The carriage hangs on two leaf chains. Design the piece that joins one chain to the carriage plate; both sides use it, 600 a year.

Measure from the plate's front face, from the truck's middle, and from the floor with the carriage down. The chain's M16 anchor bolt stands upright, 18 in front of the plate and 62 from the middle. It seats at a height of 135, and its shank reaches 52 below that, with a 15 mm nut, 24 across flats, underneath and a lock nut of the same width on top.

The lift cylinder's head fills the space within 35 of the middle. A roller block stands on the plate from 181 outward. As the carriage rises it passes a fixed bracket that begins 40 in front of the plate. The pull is 7.6 kN upward at full load.

A rectangular block of S355, laser cut from 25 mm plate and welded along its back, is enough. The anchor's 52 mm shank leaves room for that thickness and the nut.

It is 36 deep, which puts the 16.5 hole in the middle of the depth and passes the fixed bracket with 4 to spare. The nuts' corners reach 14 from the hole's centre, which is inside the lug's edges but only 4 from the carriage plate. A 6 mm fillet there would reach 2 mm under them and lift them off their seats. So both long edges at its back have an 8 mm bevel at 45 degrees, and the weld in them is ground flush round the nuts. The bevels end less than 2 mm from the hole, so a copper plug keeps the weld out of it. The inner end lies at 46, which is 11 clear of the cylinder's head, and the outer end meets the roller block at 181. That gives 135 mm of weld.

The pull bends the lug by 7.6 kN × 18 = 137 N m. Even if only the 34 mm nearest the chain carried it, the root would see 39 MPa, or 41 MPa with only the two 8 mm deep welds holding. Turned over, the same piece fits the other side.

CAD program (CadQuery, mm):

```python
"""Chain lug. x runs forward from the carriage plate's front face, y outward from the lug's inner end, 46 from the truck's middle, and z up from its underside, 110 above the floor."""

import cadquery as cq

HEAVY = 25  # the lug's plate thickness
MAST_HALF = 295
TRACK = 79  # between the flanges of either channel
OUTER_RAIL, INNER_RAIL = [(TRACK + 2 * wall, flange, wall) for flange, wall in ((45, 16), (41, 12))]  # depth, flange, wall
RAIL_GAP = 4
INNER_HALF = MAST_HALF - OUTER_RAIL[1] - RAIL_GAP
INNER_GAP = INNER_HALF - INNER_RAIL[1]
RAM_X = -17
SHEAVE_R = 40
CHAIN_Y = 62
HEEL, CARRIAGE_T = -110, 35
CARRIAGE_FRONT = HEEL + CARRIAGE_T
BLOCK_T = 20
BLOCK_HALF = INNER_GAP - RAIL_GAP
LUG_FRONT = -39
LUG_INNER = 46
LUG_BEVEL = 8  # along the back, above and below: the welds are ground flush, so that the nuts sit flat

LUG_L, LUG_DEEP = BLOCK_HALF - BLOCK_T - LUG_INNER, LUG_FRONT - CARRIAGE_FRONT
LUG_HOLES = [(RAM_X - SHEAVE_R - CARRIAGE_FRONT, CHAIN_Y - LUG_INNER)]

lug = (
    cq.Workplane("XY")
    .box(LUG_DEEP, LUG_L, HEAVY, centered=False)
    .edges("|Y and <X")
    .chamfer(LUG_BEVEL)
    .faces(">Z")
    .workplane(origin=(0, 0, HEAVY))
    .pushPoints(LUG_HOLES)
    .hole(16.5)
)

result = lug
```
